This motor shaft drives the gear of a robot joint at 3,030 rpm, while a still tube of Ø14 passes through it with wires.

Positions along the axis, in mm from the output seam:
- 2 to 6 and 29 to 33: ball bearings, bore 30, inner rings turning with the shaft.
- 8 to 16: the gear's oval cam, bore Ø32, with a driving flat 15.32 from the axis. It goes on from the output end, as does the first bearing.
- 39.5 to 57.5: motor rotor, bore Ø29.
- From 70.7: brake plates, bore Ø26.1, with a flat 12.45 from the axis. They need a stop below.
- 76.3 to 77.5: circlip DIN 471, 26 × 1.2.
- 77.5 to 85.3: encoder ring, bore Ø26, held by a set screw.
- 87.5: a circuit board.

Rotor, brake and encoder go on from the board's end. Torque stays under 1 N m. 5,000 a year.

Diameters step down both ways from a Ø34 collar at 16 to 17.5 mm, so every piece slides on from its own end and stops at a shoulder or at its neighbour. That makes it a turned part. C45 takes ground bearing seats.

The two seats are Ø30.006, within k5, because the inner rings turn with the shaft. The cam's seat is Ø31.97, which leaves 0.015 mm all round for retaining compound. Its flat lies 15.3 mm from the axis, just outside the bearing seat, so it doesn't cut that seat.

The rotor sits on Ø28.96 against the end of the rear seat. At 70.7 mm the shaft drops to Ø25.9, and that step stops the brake plates. A second flat, 12.4 mm from the axis, drives them and takes the encoder's set screw.

The Ø22 bore clears the still tube by 4 mm. The thinnest wall, 1.4 mm at the second flat, carries 1 N m at about 1 N/mm². The shaft ends 2.2 mm under the board.

CAD program (CadQuery, mm):

```python
"""Large hollow shaft."""

import cadquery as cq

BEARING_W = 4
BEARING_Z = 2
CAM_Z = 8
BEARING_SEAT = 0.006
STAR_T = 1.5
FACING_T = 0.5
CLUTCH_T = 0.8
HUB_FLAT = 0.6
SPRING_T = 1
SHIM_T = 0.5
TRACK_HUB = 2.8
TRACK_GAP = 2.2
BOND = 0.015
CAM_FLAT = 0.3

# z runs from the seam at the joint's output to its cap; round sizes are radii
SEAT = 34  # the gear's shoulder in the housing
CAM_W = 8
SHAFT = 15
BORE = 11
HUB = 13  # brake seat
WINDING = 4.5
BOARD = 87.5
MAGNET = 5  # its thickness
CLIP = (1.2, 24.9)  # DIN 471: thickness, groove's diameter

STACK_FOOT = SEAT + 1 + WINDING
SHAFT_TOP = BOARD - TRACK_GAP
TRACK_Z = SHAFT_TOP - MAGNET - TRACK_HUB
CLIP_Z = TRACK_Z - CLIP[0]
SPRING_Z = CLIP_Z - SHIM_T - SPRING_T
STAR_Z = SPRING_Z - CLUTCH_T - FACING_T - STAR_T
CLUTCH_Z = STAR_Z - FACING_T - CLUTCH_T
FLAT = HUB - HUB_FLAT


def revolved(points):
    """The solid of revolution about z through (r, z) points."""
    return cq.Workplane("XZ").polyline(points).close().revolve(360, (0, 0), (0, 1))


def ring(r0, r1, z0, z1):
    return revolved([(r0, z0), (r1, z0), (r1, z1), (r0, z1)])


def shaft_seats():
    """The ground seats (radius, from, to) of front bearing (k5), wave generator (bonded) and rear bearing (k5)."""
    bearing = SHAFT + BEARING_SEAT / 2
    return [
        (bearing, BEARING_Z, BEARING_Z + BEARING_W),
        (SHAFT + 1 - BOND, BEARING_Z + BEARING_W, CAM_Z + CAM_W),
        (bearing, SEAT - 1 - BEARING_W, STACK_FOOT),
    ]


def shaft_outline():
    (front, z0, z1), (cam, _, z2), (rear, z3, z4) = shaft_seats()
    collar, rotor, hub, top = SHAFT + 2, SHAFT - 0.52, HUB - 0.05, SHAFT_TOP
    return [
        (front - 0.3, z0), (front, z0 + 0.3), (front, z1),
        (cam - 0.3, z1), (cam, z1 + 0.6), (cam, z2),
        (collar, z2), (collar, z2 + 1.5),
        (SHAFT + 0.9, z2 + 1.5), (SHAFT + 0.9, z3),
        (rear, z3), (rear, z4 - 0.6), (rear - 0.2, z4),
        (rotor, z4), (rotor, CLUTCH_Z),
        (hub, CLUTCH_Z), (hub, top - 0.3), (hub - 0.3, top),
        (BORE, top), (BORE, z0 + 1), (BORE + 1, z0),
    ]


def make_shaft():
    shaft = revolved(shaft_outline())
    shaft = shaft.cut(ring(CLIP[1] / 2, HUB, CLIP_Z - 0.1, CLIP_Z + CLIP[0]))
    for flat, start, end in ((SHAFT + CAM_FLAT, 0, CAM_Z + CAM_W), (FLAT, CLUTCH_Z, BOARD)):  # for the wave generator; for clutch plates and set screw
        shaft = shaft.cut(
            cq.Workplane("XY", origin=(flat, 0, start)).box(2, SHAFT * 2, end - start, centered=(False, True, False))
        )
    return shaft


result = make_shaft()
```
